This is the 1.1 m long forearm of a painting robot, 400 a year. Lengths run forward from its root face, heights from the wrist's roll axis. The root bolts to an elbow face 250 mm wide, from 26 above to 194 mm below the axis, on which a 220 × 136 × 12 mm plate stands as pilot, its top edge 1 mm above the axis. The plate's nose, 195 mm wide, reaches on to 42 mm, from 25 to 123 mm below the axis. The wrist's flange bolts on at 1,081 mm.

Three 20 mm shafts run 87 mm from the axis, one straight below and one 45° to each side. Their 32 × 9 mm bearings end at 1,037 mm; ahead of these turn gears of 144 mm diameter. Couplings of 56 mm, 44.5 to 114.5 mm from the root, must be reached with a key at their front end. Paint hoses lie on top and enter the wrist along its axis. A valve rail sits on top from 309 to 773 mm. Wrist and load weigh 36 kg at 1,225 mm, and the elbow drive peaks at 2,400 N m.

Shafts below and hoses above suggest a tube that lies under the roll axis and rises to it only at the front. I cast it in A356 round a core, as the shape changes along its whole length and every kilogram loads the elbow.

The tube is 172 mm wide and 111 mm deep at its slimmest, with 6 mm walls. With its rounded corners, its second moment is about 5 × 10⁶ mm⁴. Even the full 2,400 N m would stress it by only 27 MPa, and 36 kg at the wrist bends it about 0.5 mm.

At the front, a cone swells to 192 mm round the gears, and a 24 mm bulkhead carries the three bearings. A 36 mm hole in the cone's rear lets the hoses in. A hand hole of 84 × 100 mm in the top opens over the couplings' front ends. The root has six M10 holes, and a milled pocket with 0.15 mm of play round the pilot plate. Bosses with M6 threads carry the rail.

The part in FreeCAD (millimetres):

```python
"""Forearm. x runs forward from the elbow's axis, so the root face is at x = 175; y = z = 0 is the wrist's roll axis, J4."""

import math
import FreeCAD as App
import Part
from FreeCAD import Vector

FOREARM_L = 1400
SLEEVE_TEETH = 70
ELBOW_FRONT = 175
ROOT_W, ROOT_Z, ROOT_R = 250, (-194, 26), 40
FORE_ROWS = [(190, -190, -8, 118, 38), (260, -172, -10, 106, 38), (375, -132, -9, 91, 38), (490, -117, -6, 86, 40), (720, -113, -1, 86, 40), (940, -113, 3, 86, 40),
             (1060, -124, 5, 86, 40), (1196, -126, 5, 86, 40)]  # along, bottom, top, half width, corner
FORE_END, FORE_CREASE, CHIN_Z, CHIN_R = 1256, 1192, -122, 60
CONE = [(1126, 52), (1132, 58), (1160, 63), (1250, 96), (FORE_END, 96)]


def polar(r, angle, about=(0, 0)):
    return about[0] + r * math.cos(math.radians(angle)), about[1] + r * math.sin(math.radians(angle))


def level(z):
    return App.Placement(Vector(0, 0, z), App.Rotation())


def side(y):
    """The plane at y with sketch axes x and z; it looks toward -y."""
    return App.Placement(Vector(0, y, 0), App.Rotation(Vector(1, 0, 0), 90))


def across(x):
    """The plane at x with sketch axes y and z; it looks toward +x."""
    return App.Placement(Vector(x, 0, 0), App.Rotation(Vector(1, 1, 1), 120))


def oblong(u, v, r=0, grow=0):
    """The corners of a rectangle between the limits u and v, grown all round."""
    (u0, u1), (v0, v1), r = (u[0] - grow, u[1] + grow), (v[0] - grow, v[1] + grow), r + grow
    return [(u0, v0, r), (u1, v0, r), (u1, v1, r), (u0, v1, r)]


def both(size):
    return -size / 2, size / 2


def grid(us, vs):
    return [(u, v) for u in us for v in vs]


def steps(z, *rows):
    """A stepped profile from z through rows (diameter, to z)."""
    out = []
    for d, end in rows:
        out, z = [*out, (d / 2, z), (d / 2, end)], end
    return out


class Holes:
    """Like holes in one face. They run against the plane's normal, or with it if way is 1."""

    def __init__(self, plane, at, size, depth, kind="clear", way=-1, pitch=0):
        self.plane = plane
        self.at = at
        self.size = size  # the screw's or pin's diameter
        self.depth = depth
        self.kind = kind  # clear, tap, tap through, ream, flat
        self.way = way
        self.pitch = pitch  # if not coarse

    def places(self):
        turn = App.Rotation(Vector(1, 0, 0), 180 if self.way > 0 else 0)
        return [self.plane * App.Placement(Vector(u, v, 0), turn) for u, v in self.at]


PITCH = {5: 0.8, 6: 1}
CLEAR = {5: 5.5, 10: 11}
DRILL_POINT = 140
TAP_RUN = 3
REAM_STOCK = 0.2
LEAD_IN = 0.5
MILLED_PLAY = 0.3
PIN_GRIP = 0.02
HAND_COVER, HAND_COVER_RIM = (both(112), both(128), 20), 14  # over the wrist shafts' couplings
MOTOR_PLATE = both(220), (-135, 1), 16
MOTOR_PLATE_T = 12
ROOT_BOLTS, ROOT_T, ROOT_POCKET = [*grid((-84, -30, 30, 84), [13]), *grid((-100, 100), [-155])], 22, 24
WRIST_MODULE = 2
WRIST_PINION = 17
SHAFT_R = WRIST_MODULE * (SLEEVE_TEETH + WRIST_PINION) / 2
SHAFT_ANGLES = {4: 135, 5: 180, 6: 225}  # about J4, from the top toward +y
SHAFTS = [polar(SHAFT_R, angle)[::-1] for angle in SHAFT_ANGLES.values()]
BULKHEAD = (1188, 1212)
HAND_AT, HAND_RIM = App.Placement(Vector(310, 0, -5), App.Rotation()), 16
CONE_SEAT = 1241
FORE_WALL, HOSE_WAY_D, GEAR_WAY_D, PINION_WAY_D = 6, 94, 148, 42
RAIL_Z = 12
RAIL_BOSSES = grid((510, 834), (-24, 24))
SHELF_Z = 2
SHELF_BOSSES = grid((240, 410), [-24])
GROMMET_AT = (0, 27)
GROMMET_D = 36
CONE_WALL = 8
UNDER_PAD = ((1088, 1140), (-34, -14), -130)
SWIVEL_ANCHOR = (28, 15)
CLIP_BOSS = (468, 58)
EARTH_BOSS = (240, 50)
FOREARM_HOLES = dict(
    root=Holes(across(ELBOW_FRONT + ROOT_T), ROOT_BOLTS, 10, ROOT_T),
    shafts=Holes(across(BULKHEAD[1]), SHAFTS, 26, BULKHEAD[1] - BULKHEAD[0], "flat"),
    chin=Holes(across(FORE_END), [(hand * y, z) for hand in (-1, 1) for y, z in ((30, -106), (76, -86))], 6, 15, "tap"),
    cone=Holes(across(CONE_SEAT), [polar(88.5, a) for a in (15, 60, 120, 165)], 5, FORE_END - CONE_SEAT, way=1),
    rail=Holes(level(RAIL_Z), RAIL_BOSSES, 6, 12, "tap"), shelf=Holes(level(SHELF_Z), SHELF_BOSSES, 6, 12, "tap"),
    clip=Holes(level(RAIL_Z), [CLIP_BOSS], 6, 12, "tap"), earth=Holes(level(SHELF_Z), [EARTH_BOSS], 6, 8, "tap"),
    hand=Holes(HAND_AT, grid((-49, 49), (-40, 40)), 5, 10.5, "tap"),
    dowels=Holes(across(FORE_END), grid((-85, 85), [0]), 6 - PIN_GRIP, 10, "ream"),
    grease=Holes(side(92), [(1228, -20)], 10, 23, "tap through", 1, pitch=1),
    swivel=Holes(across(CONE[0][0]), [SWIVEL_ANCHOR], 5, CONE_WALL, way=1),
    grommet=Holes(across(CONE[0][0] + CONE_WALL), [GROMMET_AT], GROMMET_D, CONE_WALL + 1, "flat"))
BEARINGS = {"Pinion": (15, 32, 9)}
TAIL_SEAL_Z = FOREARM_L - BULKHEAD[1]
SEALS = {"Tail": (80, 100, TAIL_SEAL_Z, TAIL_SEAL_Z + 7)}


def outline(corners):
    """A closed wire through corners (u, v) or (u, v, radius)."""
    stops = []
    for before, c, after in zip([corners[-1], *corners[:-1]], corners, [*corners[1:], corners[0]]):
        p = Vector(c[0], c[1], 0)
        r = c[2] if len(c) > 2 else 0
        if r:
            a = (Vector(before[0], before[1], 0) - p).normalize()
            b = (Vector(after[0], after[1], 0) - p).normalize()
            half = a.getAngle(b) / 2
            run = r / math.tan(half)
            middle = (a + b).normalize() * (r / math.sin(half) - r)
            stops.append([p + a * run, p + middle, p + b * run])
        else:
            stops.append([p])
    edges = []
    for here, there in zip(stops, [*stops[1:], stops[0]]):
        if len(here) == 3:
            edges.append(Part.Arc(*here).toShape())
        edges.append(Part.LineSegment(here[-1], there[0]).toShape())
    return Part.Wire(edges)


def prism(plane, corners, amount):
    return Part.Face(outline(corners)).extrude(Vector(0, 0, amount)).transformed(plane.toMatrix())


def boss(plane, d, amount, at=((0, 0),)):
    """A list of cylinders, one at each point."""
    return [Part.makeCylinder(d / 2, abs(amount), Vector(u, v, min(amount, 0))).transformed(plane.toMatrix()) for u, v in at]


def spin(profile, plane):
    """Revolves corners (r, z) about the plane's normal."""
    points = [Vector(r, 0, z) for r, z in profile]
    face = Part.Face(Part.makePolygon([*points, points[0]]))
    return face.revolve(Vector(0, 0, 0), Vector(0, 0, 1), 360).transformed(plane.toMatrix())


def flowing(rows, count):
    """Rows at even steps, on curves that pass through the given ones and never overshoot them."""
    rates = [[(v - u) / (b[0] - a[0]) for u, v in zip(a, b)] for a, b in zip(rows, rows[1:])]
    slopes = [rates[0], *([2 * p * q / (p + q) if p * q > 0 else 0 for p, q in zip(a, b)] for a, b in zip(rates, rates[1:])), rates[-1]]
    out = []
    for i in range(count):
        x = rows[0][0] + (rows[-1][0] - rows[0][0]) * i / (count - 1)
        k = max(j for j in range(len(rows) - 1) if rows[j][0] <= x)
        h = rows[k + 1][0] - rows[k][0]
        t = (x - rows[k][0]) / h
        out.append([(1 + 2 * t) * (1 - t) ** 2 * a + t * (1 - t) ** 2 * h * p + t * t * (3 - 2 * t) * b + t * t * (t - 1) * h * q
                    for a, b, p, q in zip(rows[k], rows[k + 1], slopes[k], slopes[k + 1])])
    return out


def limb(rows, plane, wall=0, draft=1.5, count=18):
    """Lofts a cast box section along the plane's normal, with draft from its middle plane; with wall, the room inside it."""
    sections = []
    for at, low, high, half, corner in flowing(rows, count):
        low, high, half, corner = low + wall, high - wall, half - wall, corner - wall
        lean = half * math.tan(math.radians(draft))
        corners = [(low, 0), (low + lean, -half, corner), (high - lean, -half, corner), (high, 0), (high - lean, half, corner), (low + lean, half, corner)]
        place = plane * App.Placement(Vector(0, 0, at), App.Rotation())
        sections.append(outline(corners).transformed(place.toMatrix()))
    return Part.makeLoft(sections, True, False, False, 8)


def pitch_of(holes):
    return holes.pitch or PITCH[holes.size]


def core_of(holes):
    """The tap drill."""
    return round(holes.size - pitch_of(holes) + 0.01, 1)


def hole_profile(h):
    point = lambda d, z: [(d / 2, -z), (0, -z - d / 2 / math.tan(math.radians(DRILL_POINT / 2)))]
    d = CLEAR[h.size] if h.kind == "clear" else h.size
    if h.kind == "tap":
        return [(0, 0), *steps(0, (d, -h.depth)), (core_of(h) / 2, -h.depth), *point(core_of(h), h.depth + TAP_RUN * pitch_of(h))]
    if h.kind == "ream":
        return [(0, 0), *steps(0, (d, -h.depth)), ((d - REAM_STOCK) / 2, -h.depth), *point(d - REAM_STOCK, h.depth + 1)]
    return [(0, 0), *steps(0, (d, -h.depth)), (0, -h.depth)]


def drill(part, *patterns):
    """Cuts the holes in the part."""
    return part.cut([spin(hole_profile(h), place) for h in patterns for place in h.places()])


FORE_MID = App.Placement(Vector(0, 0, 0), App.Rotation(Vector(1, 0, 1), 180))  # sketch axes z and -y; it looks toward +x


def chin(half=CONE[-1][1], bottom=CHIN_Z, r=CHIN_R):
    """The lower half of the forearm's end, which houses the three pinions."""
    return [(-half, bottom, r), (half, bottom, r), (half, 0), (-half, 0)]


def forearm_skin():
    skin = limb(FORE_ROWS, FORE_MID)
    skin = skin.fuse(prism(across(ELBOW_FRONT), oblong(both(ROOT_W), ROOT_Z, ROOT_R), 22))
    crease = outline(chin(88, -128, 42)).transformed(across(FORE_CREASE).toMatrix())
    end = outline(chin(95)).transformed(across(FORE_END).toMatrix())
    skin = skin.fuse(Part.makeLoft([crease, end], True, True))
    skin = skin.fuse(spin([(0, CONE[0][0]), *[(r, x) for x, r in CONE], (0, FORE_END)], FORE_MID))
    return skin.removeSplitter()


def seat(plane, z, *rows, way=-1):
    """A stepped bore from z through rows (diameter, to z), with a lead-in at its mouth."""
    return spin([(0, z), (rows[0][0] / 2 + LEAD_IN, z), *steps(z + way * LEAD_IN, *rows), (0, rows[-1][1])], plane)


def bolt_pockets(grow=0):
    """The pockets of the two lower root bolts."""
    pockets = []
    for y, z in ROOT_BOLTS[-2:]:
        hand, r = math.copysign(1, y), ROOT_POCKET / 2 + grow
        corners = [(y + hand * 60, z - r), (y - hand * r, z - r, r - 1), (y - hand * r, z + r, r - 1), (y + hand * 60, z + r)]
        pockets.append(prism(across(ELBOW_FRONT + ROOT_T - 10 * grow), corners, 300))
    return pockets


def forearm_room():
    """The way of shafts and hoses."""
    _, low, high, half, corner = FORE_ROWS[0]
    room = limb(FORE_ROWS, FORE_MID, FORE_WALL)
    room = room.cut(prism(across(BULKHEAD[0]), oblong(both(400), both(400)), 50))
    room = room.fuse(prism(across(ELBOW_FRONT - 10), oblong(both(2 * half - 30), (low + 24, high - 12), corner - 10), 40))
    room = room.multiFuse(boss(across(CONE[0][0] + CONE_WALL), HOSE_WAY_D, FORE_END - CONE[0][0])).removeSplitter()
    room = room.cut(bolt_pockets(FORE_WALL))
    room = room.cut(boss(level(RAIL_Z), 22, -24, RAIL_BOSSES))
    room = room.cut(boss(level(SHELF_Z), 22, -24, [*SHELF_BOSSES, EARTH_BOSS]))
    room = room.cut(prism(HAND_AT, oblong(*HAND_COVER), -HAND_RIM))
    # The window under the cover, from 10 outside its face
    window = prism(HAND_AT, oblong(*HAND_COVER, -HAND_COVER_RIM), -HAND_RIM - 14).translated(Vector(0, 0, 10))
    return room.fuse(window).removeSplitter()


def forearm_outside():
    outside = forearm_skin().multiFuse([
        *boss(level(RAIL_Z), 24, -22, RAIL_BOSSES),
        *boss(level(SHELF_Z), 24, -16, [*SHELF_BOSSES, EARTH_BOSS]),
        *boss(level(RAIL_Z), 20, -32, [CLIP_BOSS]),
        prism(HAND_AT, oblong(*HAND_COVER), -HAND_RIM + 2),
        prism(level(UNDER_PAD[2]), oblong(*UNDER_PAD[:2], 4), 9)]).removeSplitter()
    outside = outside.cut(bolt_pockets())
    return outside.cut(boss(across(CONE_SEAT), 11, -45, FOREARM_HOLES["cone"].at))


forearm = forearm_outside().cut(forearm_room())
# The motor plate is the forearm's pilot.
forearm = forearm.cut(prism(across(ELBOW_FRONT), oblong(*MOTOR_PLATE, MILLED_PLAY / 2), MOTOR_PLATE_T + 0.5))
forearm = forearm.cut(boss(across(BULKHEAD[1]), GEAR_WAY_D, FORE_END))
forearm = forearm.cut(boss(across(BULKHEAD[1]), PINION_WAY_D, FORE_END, SHAFTS))
forearm = forearm.cut(boss(across(BULKHEAD[1]), BEARINGS["Pinion"][1], -BEARINGS["Pinion"][2], SHAFTS))
forearm = forearm.cut(seat(across(BULKHEAD[1]), 0, (SEALS["Tail"][1], TAIL_SEAL_Z - SEALS["Tail"][3]))).removeSplitter()
forearm = drill(forearm, *FOREARM_HOLES.values())

result = forearm.removeSplitter()
Part.show(result)
```
